This plate carries a 62 kg delivery robot. Datum: midway between the drive wheels, x left, y rearward.

Below:
- Castors at (±134, -195) and (±162, 161), 220 N each in a hard stop; M6 holes on a 48 mm square, square to lines from (0, ∓56).
- Swing-arm brackets: M6 screws at x ±128 and ±143, 4 mm dowels at ±118.5 and ±152.5, all at y -111.
- Card reader: M4 at (±33, -98).

Above:
- M8 posts at (±104, -125) and (±104, 115).
- M6 battery rods at (±101, 158); M6 guide bolts at (±135.5, 95).

Through it:
- Wheels, 125 x 30, x 165-195, slide out 30.5 mm and drop.
- Gear cases, x 124-161, y ±68; arms, x 124-147, to y -97.
- Cable grommet, 30 mm, at (45, -155).
- Skirt bushes, 9 mm, at (±227.5, ±96) and (±115.5, ±256), slide 2.5 mm each way, radially.

Stay within 510 x 620 mm. Indoors, damp. 300 a year.

Nearly everything here is a hole in one flat sheet, so I laser-cut it from S235 and zinc-plate it against the damp.

A front castor's middle stands 76 mm from the nearest post. Its 220 N bends a strip about 60 mm wide by 16.7 N m; at 4 mm thick that is 105 MPa, which leaves room for the wheel's trail. The same 4 mm gives the M6 guide bolts four threads. The castor holes are 8.7 mm, for clinch nuts, so the castors can be screwed on from below.

The outline is two half circles of radius 246, set 56 mm either side of the axle: 492 x 604 mm. Each wheel opening runs out to x = 227, enough for the wheel to slide off, and leaves a 19 mm rim. A narrower part reaches forward to y = -100 for the swing arm.

The eight 14 x 9.5 mm slots point at the datum, so they centre the skirt while it swells. A 110 x 120 mm window under the batteries saves 0.4 kg.

The model, in CadQuery:

```python
"""Bottom plate."""

import math
import cadquery as cq


def polar(radius, angle):
    return radius * math.cos(math.radians(angle)), radius * math.sin(math.radians(angle))


def corners(x, y):
    return [(-x, -y), (x, -y), (x, y), (-x, y)]


def round_base(radius, front, rear):
    """Four points at these angles round the centres of the base's half circles: front left, front right, rear left, rear right."""
    return [(s * x, end * (BASE_RUN + y)) for end, (x, y) in ((-1, polar(radius, front)), (1, polar(radius, rear))) for s in SIDES]


SIDES = (1, -1)  # left, right
CLEAR = {3: 3.4, 4: 4.5, 5: 5.5, 6: 6.6, 8: 9}  # clearance holes
CLINCH = {3: (4.2, 6.3, 1.5), 4: (5.4, 7.9, 2), 6: (8.7, 11, 4)}  # self-clinching nuts: hole, body and height
CASTOR_PITCH = 48
CASTOR_R = 193
CASTOR_FRONT, CASTOR_REAR = 46, 33  # degrees round the base: the front pair stands further from the axle, as the laden trays overhang it
CASTOR_HOLES = corners(CASTOR_PITCH / 2, CASTOR_PITCH / 2)
PLATE_T = 4
BASE_R, BASE_RUN, OPEN_R = 246, 56, 216  # the base is two half circles, their centres BASE_RUN from the axle
RIM_R = (BASE_R + OPEN_R) / 2
RIM_ANGLES = (10, 60)
RIM_SLOT = (14, 9.5)
RIM_SCREWS = [point for angle in RIM_ANGLES for point in round_base(RIM_R, angle, angle)]
POST_X, POST_YS = 104, (-125, 115)
POSTS = [(s * POST_X, y) for y in POST_YS for s in SIDES]
GROMMET_HOLE = 30
PLATE_WAY = (45, -155)
BATTERY_Y = 158
TIE_RODS = [(s * 101, BATTERY_Y) for s in SIDES]
BATTERY_WINDOW = (110, 120, 15)
READER_Y = -98
READER_PITCH = 66
WHEEL_W = 30
TRACK = 360
CASE_T = 23
WHEEL_Z = 41
PIVOT_AHEAD = 85
PIVOT_R = 12
SPRING_AT = 95
LUG_SCREWS = [(s * 7.5, -26) for s in SIDES]
LUG_DOWELS = [(s * 17, -26) for s in SIDES]
LUG_DOWEL_HOLE = 4.1
UNIT_X = TRACK / 2 - WHEEL_W / 2 - WHEEL_Z
WHEEL_WAY = (227, 70)  # room in plate, skirt and base cover for a wheel to slide off its axle and drop out
WINDOW_FRONT = -PIVOT_AHEAD - PIVOT_R - 3
WINDOW = [(122, WINDOW_FRONT), (149, WINDOW_FRONT), (149, -WHEEL_WAY[1]), (WHEEL_WAY[0], -WHEEL_WAY[1]), WHEEL_WAY, (122, WHEEL_WAY[1])]  # in the bottom plate

LUGS = [cq.Location(cq.Vector(s * (UNIT_X + CASE_T / 2), -PIVOT_AHEAD, 0)) for s in SIDES]
CASTOR_PLATES = [
    cq.Location(cq.Vector(x, y, 0), cq.Vector(0, 0, 1), angle - 90)
    for (x, y), angle in zip(round_base(CASTOR_R, CASTOR_FRONT, CASTOR_REAR), (-CASTOR_FRONT, CASTOR_FRONT, CASTOR_REAR, -CASTOR_REAR))
]  # square to the rim


def spots(places, points):
    return [(place * cq.Location(cq.Vector(x, y, 0))).toTuple()[0][:2] for place in places for x, y in points]


CASTOR_NUTS, GUIDE_BOLTS = spots(CASTOR_PLATES, CASTOR_HOLES), [(s * (UNIT_X + CASE_T / 2), SPRING_AT) for s in SIDES]
PLATE_THREADS, PLATE_DOWELS = [(s * READER_PITCH / 2, READER_Y) for s in SIDES], spots(LUGS, LUG_DOWELS)

wheel_window = cq.Workplane("XY").polyline(WINDOW).close().extrude(PLATE_T).edges("|Z").fillet(2)
battery_window = (
    cq.Workplane("XY")
    .center(0, BATTERY_Y)
    .rect(*BATTERY_WINDOW[:2])
    .extrude(PLATE_T)
    .edges("|Z")
    .fillet(BATTERY_WINDOW[2])
)

plate = (
    cq.Workplane("XY")
    .slot2D(2 * (BASE_RUN + BASE_R), 2 * BASE_R, 90)
    .extrude(PLATE_T)
    .cut(wheel_window)
    .cut(wheel_window.mirror("YZ"))
    .cut(battery_window)
    .faces(">Z")
    .workplane(origin=(0, 0, 0))
)
for x, y in RIM_SCREWS:
    plate = plate.pushPoints([(x, y)]).slot2D(*RIM_SLOT, math.degrees(math.atan2(y, x))).cutThruAll()

plate = (
    plate
    .pushPoints(POSTS).hole(CLEAR[8])
    .pushPoints([PLATE_WAY]).hole(GROMMET_HOLE)
    .pushPoints(CASTOR_NUTS).hole(CLINCH[6][0])
    .pushPoints([*TIE_RODS, *spots(LUGS, LUG_SCREWS)]).hole(CLEAR[6])
    .pushPoints(PLATE_DOWELS).hole(LUG_DOWEL_HOLE)
    .pushPoints(GUIDE_BOLTS).hole(6)
    .pushPoints(PLATE_THREADS).hole(4)
)

result = plate
```
